A small duplex chain links the two axles of a robot's bogie and gets longer as it wears. This part lifts its lower run to keep it tight.

- Chain: 05B-2, 14.2 mm wide, greased, 30 mm/s at most, running both ways.
- Before it is lifted, its underside is 13.2 mm above the box's floor.
- Lift: 6 mm for a new chain, 18 mm at the end of its life.
- An M8 jack screw pushes from the floor, 45 mm ahead of the rear sprocket's axis, on the chain's centreline.
- The box's side wall is 9.5 mm from that centreline, and on the other side the rear end of the drive motor is as near. The screw doesn't stop the part from turning.
- Force at peak torque: 0.3 kN with a new chain, 1.1 kN with a worn one. The chain then leaves at up to 35°.
- 60 a year.

At 30 mm/s a sliding block is enough, and an idler wheel with its bearing is saved. Acetal slides well on greased steel. 60 a year are milled from bar.

The block is 13 mm high, so it slips under the slack chain with 0.2 mm to spare. It is 18 mm wide, which supports the whole chain and leaves 0.5 mm to the side wall and to the motor. The 36 mm long flank meets that wall as soon as the block tries to turn, so it needs no guide of its own.

The top is rounded to a 20 mm radius, so even at full lift the chain leaves it half-way to its rear end and stays off the edges. The ends are still 1.7 mm high, so the flank keeps its full length at the foot.

The jack screw stands in a socket 8.2 mm wide and 8 deep, with 5 mm of plastic above. With a top of 40 mm radius, a worn chain would leave at 35° to the rear but at only 5° to the front, so the push of 1.1 kN would lean and pass 9 mm behind the middle of the screw's point. That would tip the block with about 9 N m, and the sides of the 8 mm deep socket would take over 100 MPa and yield. On the 20 mm radius the chain leaves at 28° to the rear, and the push falls to 0.87 kN and passes 3 mm behind the middle. It tips the block with about 2.6 N m, and the socket's sides take 6 x 2600 / (8 x 8²), or about 30 MPa. The screw's 5.5 mm flat point presses with about 37 MPa, under 60 per cent of what acetal yields at.

The model, in CadQuery:

```python
"""Chain shoe. The origin is the top of its crown; y points up to the chain, x along it and z across it."""

import cadquery as cq

SHOE_L = 36
SHOE_W = 18
SHOE_H = 13
SHOE_CROWN = 20  # on a flatter one, a worn chain would tip the shoe on its jack screw
SHOE_SOCKET = 8
JACK_D = 8

crown = cq.Workplane("XY").center(0, -SHOE_CROWN).circle(SHOE_CROWN).extrude(SHOE_W, both=True)

shoe = (
    cq.Workplane("XY")
    .center(0, -SHOE_H / 2)
    .rect(SHOE_L, SHOE_H)
    .extrude(SHOE_W / 2, both=True)
    .intersect(crown)
    .faces("<Y")
    .workplane(origin=(0, 0, 0))
    .hole(JACK_D + 0.2, SHOE_SOCKET)
)

result = shoe
```
